A plastic cover on a robot arm has an opening above one motor's plugs, so that a fitter can reach them without lifting the whole cover. Design the part that closes it.

The centre of the opening is the datum.

- Opening: 72 x 56 mm, in a flat roof.
- Four bosses under the roof, at ±43 mm along and ±29 mm across, take 2.9 x 9.5 mm tapping screws; their holes are 10 mm deep.
- Someone may lean on it with 100 N.
- It rides on a fast arm in a dry, dusty hall, and is seen from above.
- 800 pieces a year.

Nothing here asks for more than a flat plate. It is laser-cut from DC01 sheet, deburred and powder-coated, since it is in view.

The outline is 100 x 72 mm. It overlaps the opening by 14 mm at the ends and 8 mm at the sides, which keeps coarse dust out without a seal lip. The corners are rounded to 8 mm. Four 3.4 mm holes leave 5.3 mm of metal to the straight edges and 4.9 mm to the rounded corners.

At 1.9 mm the sheet is stiff enough to lean on. Across the 56 mm span, 100 N gives 1,400 N mm; on a section modulus of 72 x 1.9² / 6 = 43 mm³ that is 32 MPa. The screws keep 7.6 mm of their length for the bosses.

The model, in FreeCAD:

```python
"""Top lid. The centre of the opening is at x = 45, y = 0; z = 0 is the lid's underside, on the roof."""

import FreeCAD as App
import Part
from FreeCAD import Vector

CLEAR = {3: 3.4, 4: 4.5, 5: 5.5, 6: 6.6, 8: 9, 10: 11, 16: 18}
SHEET = 1.9
LID_X, LID = 45, (100, 72)


def shifted(places, x, y=0):
    return [(u + x, v + y) for u, v in places]


def corners(size, inset):
    return [(x * (size[0] / 2 - inset), y * (size[1] / 2 - inset)) for x in (-1, 1) for y in (-1, 1)]


def bore(shape, d, z0, z1, places=((0, 0),)):
    tools = [Part.makeCylinder(d / 2, z1 - z0 + 2, Vector(x, y, z0 - 1)) for x, y in places]
    return shape.cut(tools)


def slab(w, h, t, r, x=0, y=0):
    box = Part.makeBox(w, h, t, Vector(x - w / 2, y - h / 2, 0))
    upright = [e for e in box.Edges if abs(e.CenterOfMass.z - t / 2) < 1e-6]
    return box.makeFillet(r, upright)


ROOF_SCREWS = shifted(corners(LID, 7), LID_X)

part = slab(*LID, SHEET, 8, LID_X)
part = bore(part, CLEAR[3], 0, SHEET, ROOF_SCREWS)

result = part
Part.show(result)
```
